One design should keep two different ball bearings in their housings, on the same kind of shaft. Both housings have four M4 threads on a 68 mm circle.

First place: a 6205, 52 mm outside, stands 0.5 mm proud of a round housing face 82 mm across. Its outer ring must be clamped. A gear hub 44 mm across turns on the shaft and ends 2 mm from the bearing's face. Second place: a 6006, 55 mm outside, lies 1 mm below the floor of an 82 mm recess. It may float by that 1 mm but must not come out; the shaft there is 35 mm across.

The worst push is 860 N along the shaft, at the first place, when the rover slides sideways. Fine sand can reach both places. Each rover has two of each, so we need 8 a year.

A plain ring serves both places. I cut it by laser from 3 mm stainless 304, which needs no coating in a dusty housing.

The outside is 80 mm, so it drops into the 82 mm recess with 1 mm all round. The 46 mm bore is the tight choice: the gear hub reaches into it and runs with 1 mm of clearance, while 3 mm of metal still overlaps the 52 mm ring. On the 55 mm ring the overlap is 4.5 mm.

Four 4.5 mm holes on the 68 mm circle take the screws. At the first place the ring bears on the bearing alone, across the 0.5 mm gap, so the screws really clamp it. The 860 N, 9.5 mm inside the screw circle, dishes the ring: 860 × 9.5 / 2π = 1,300 N mm, about 70 MPa at the bore. Tight screws would dish it too, so they are set lightly, with thread lock.

The part in build123d (millimetres):

```python
"""Bearing retainer."""

import math
from build123d import *

THREADS = {3: (0.5, 3.4, 5.5, 2.5), 4: (0.7, 4.5, 7, 3), 5: (0.8, 5.5, 8.5, 4), 6: (1, 6.6, 10, 5), 8: (1.25, 9, 13, 6)}
CLEAR = {m: row[1] for m, row in THREADS.items()}


def ring(count, circle, first=0.0):
    """Points evenly spaced on a circle of that diameter."""
    return [(circle / 2 * math.cos(a), circle / 2 * math.sin(a)) for a in (math.radians(first + 360 * k / count) for k in range(count))]


RETAINER_D, BEARING_LIP_D, RETAINER_HOLES, RETAINER_T = 80, 46, ring(4, 68, 45), 3
HIGH = (Align.CENTER, Align.CENTER, Align.MAX)


def outline(points):
    """A closed outline as (start, end, centre or None) segments. A point's third value is a chamfer, or a fillet if negative."""
    corners = []
    for before, (x, y, *size), after in zip(points[-1:] + points, points, points[1:] + points[:1]):
        here = Vector(x, y)
        a, b = ((Vector(*other[:2]) - here).normalized() for other in (before, after))
        half = math.radians(a.get_angle(b)) / 2
        if size and size[0] < 0:
            run = -size[0] / math.tan(half)
            corners.append((here + a * run, here + b * run, here + (a + b).normalized() * (-size[0] / math.sin(half))))
        else:
            corners.append((here + a * sum(size), here + b * sum(size), None))
    segments = [s for c, nxt in zip(corners, corners[1:] + corners[:1]) for s in (c, (c[1], nxt[0], None))]
    return [tuple(None if p is None else (p.X, p.Y) for p in s) for s in segments if (s[0] - s[1]).length > 1e-6]


def rounded(points):
    """An outline whose points carry a corner radius."""
    return outline([(x, y, *(-r for r in radius)) for x, y, *radius in points])


def oblong(x0, x1, y0, y1, radius=0):
    """A rectangle with round corners."""
    return rounded([(x, y, radius) for x, y in ((x0, y0), (x1, y0), (x1, y1), (x0, y1))])


def centred(length, width, radius=0):
    return oblong(-length / 2, length / 2, -width / 2, width / 2, radius)


def sketch(segments, plane=Plane.XY):
    with BuildSketch(plane) as s:
        with BuildLine():
            for start, end, centre in segments:
                if centre:
                    c, r = Vector(centre), math.dist(start, centre)
                    ThreePointArc(start, c + (Vector(start) + Vector(end) - c * 2).normalized() * r, end)
                else:
                    Line(start, end)
        make_face()
    return s.sketch


def face(axis, at, way):
    """The plane of a face that looks along +axis or -axis, with its two other coordinates in the order x, y, z."""
    def place(u, v):
        spot, normal = {"x": ((at, u, v), (way, 0, 0)), "y": ((u, at, v), (0, way, 0)), "z": ((u, v, at), (0, 0, way))}[axis]
        return Plane(origin=spot, z_dir=normal).location
    return place


def holes(on, points, d, depth):
    with Locations(*(on(*p) for p in points)):
        Cylinder(d / 2, depth, align=HIGH, mode=Mode.SUBTRACT)


def flat_piece(edge, thickness, cuts):
    """A plate on z = 0 with round holes, given as (diameter, points)."""
    with BuildPart() as p:
        extrude(sketch(edge), thickness, dir=(0, 0, 1))
        for d, points in cuts:
            holes(face("z", thickness, 1), points, d, thickness)
    return p.part


def disc(d):
    return centred(d, d, d / 2)


RETAINER = (disc(RETAINER_D), RETAINER_T, [(CLEAR[4], RETAINER_HOLES), (BEARING_LIP_D, [(0, 0)])])

result = flat_piece(*RETAINER)
```
